On the side of a robot's lower arm a cable bundle lies in a groove 82 mm wide and 38 mm deep. Something has to keep it in there and guard it where people and sheet metal pass.

Four machined pads stand beside the groove, level with each other, with M6 threads 12 mm deep. They form a rectangle, 128 mm across the groove and 202 mm along it. The bundle's padded covers end 135 mm from the rectangle's centre each way, and should stay free. Someone may lean on the part with 500 N. Air carries oil mist. It comes off whenever cables are changed. Annual number: 3,000.

The four pads lie in one plane, so a flat plate does the job without a single bend. It is 152 × 226 mm, which puts every screw 12 mm from the edges, and the 12 mm corners follow the screws. At 226 mm it ends well short of the 270 mm between the cable covers.

Only its corners are held, so leaning on its middle with 500 N bends it most along the 202 mm between screws: 500 × 202 / 4 = 25,250 N mm. In 3 mm steel over the full width of 152 mm that is about 111 MPa, under half of the 235 MPa at which S235 yields, so it springs back.

S235 sheet is laser cut with four 6.6 mm holes and needs no tool of its own. Paint keeps off rust and covers the cut edges.

The part in FreeCAD (millimetres):

```python
"""Arm plate. X runs across the groove and Y along it, both from the axis of the arm's lower joint, so the centre of the four screws is at (61, 561). Z = 0 is the outer face; the face at Z = 3 lies on the pads."""

import FreeCAD as App
import Part
from FreeCAD import Vector

CLEAR = {3: 3.4, 4: 4.5, 5: 5.5, 6: 6.6, 8: 9, 10: 11, 12: 13.5, 16: 17.5, 20: 24}

PLATE_TAPS = [Vector(x, y, 0) for x in (-3, 125) for y in (460, 662)]
ARM_PLATE, ARM_PLATE_T = (152, 226), 3


def oblong(width, height, thick, radius, at):
    corner = Vector(at.x - width / 2, at.y - height / 2, 0)
    box = Part.makeBox(width, height, thick, corner)
    upright = [e for e in box.Edges if e.BoundBox.ZLength > thick / 2]
    return box.makeFillet(radius, upright)


def make_arm_plate():
    centre = sum(PLATE_TAPS, Vector()) / 4
    plate = oblong(*ARM_PLATE, ARM_PLATE_T, 12, centre)
    holes = [Part.makeCylinder(CLEAR[6] / 2, ARM_PLATE_T + 2, p - Vector(0, 0, 1)) for p in PLATE_TAPS]
    return plate.cut(holes)


result = make_arm_plate()
Part.show(result)
```
